Pipe lies on pairs of rollers whose spacing is changed to suit its diameter. This part is the foot under one roller. Datum: the foot's centre on the table; x across the pipe, y along it.
- Table: 10 mm plate, 160 mm long in y, with 6.6 mm holes at y = ±58. M6 x 16 screws come up from below.
- At the closest setting, the two feet of a pair have centres 84 mm apart in x.
- Two upright plates, each 62 mm wide and 6 mm thick, stand on the foot at y = ±20 and hold the roller's axis 65 mm above the table.
- Load at the axis: 1,000 N down and 1,130 N outward.
- Moved often, by hirers with one key; 800 a year.

The outward push tries to tip the foot over its outer edge, so width matters. At 62 mm it matches the uprights and still leaves 22 mm between two feet at the closest setting. About that edge, 1,130 × 65 − 1,000 × 31 = 42,500 N mm is left for the screws, which is 1.37 kN over a 31 mm arm, or 0.69 kN each.

Those screws sit 35 mm beyond the uprights and bend the plate: 690 × 35 / (62 × 6²/6) = 65 MPa. Six millimetres of S235 is ample, and it takes the whole 6 mm of screw that comes through the table.

The plate is 150 mm long, within the table's 160 mm, with one M6 thread at each end, at y = ±58. Two screws are the fewest that locate it and keep it from turning, so a change of station is quick. It is laser-cut and tapped; the uprights are welded on.

CAD program (FreeCAD, mm):

```python
"""Cradle base."""

import FreeCAD as App
import Part
from FreeCAD import Vector

SIDES = (-1, 1)
CRADLE_BASE = (62, 150, 6)
CRADLE_SCREW_Y = 58


def holes(shape, diameter, places, depth):
    return shape.cut([
        Part.makeCylinder(diameter / 2, depth + 2, Vector(x, y, -1))
        for x, y in places
    ])


width, length, height = CRADLE_BASE
base = Part.makeBox(width, length, height, Vector(-width / 2, -length / 2, 0))
upright = [e for e in base.Edges if e.BoundBox.ZLength > height / 2]
base = base.makeFillet(2, upright)
base = holes(base, 6, [(0, sy * CRADLE_SCREW_Y) for sy in SIDES], height)

result = base
Part.show(result)
```
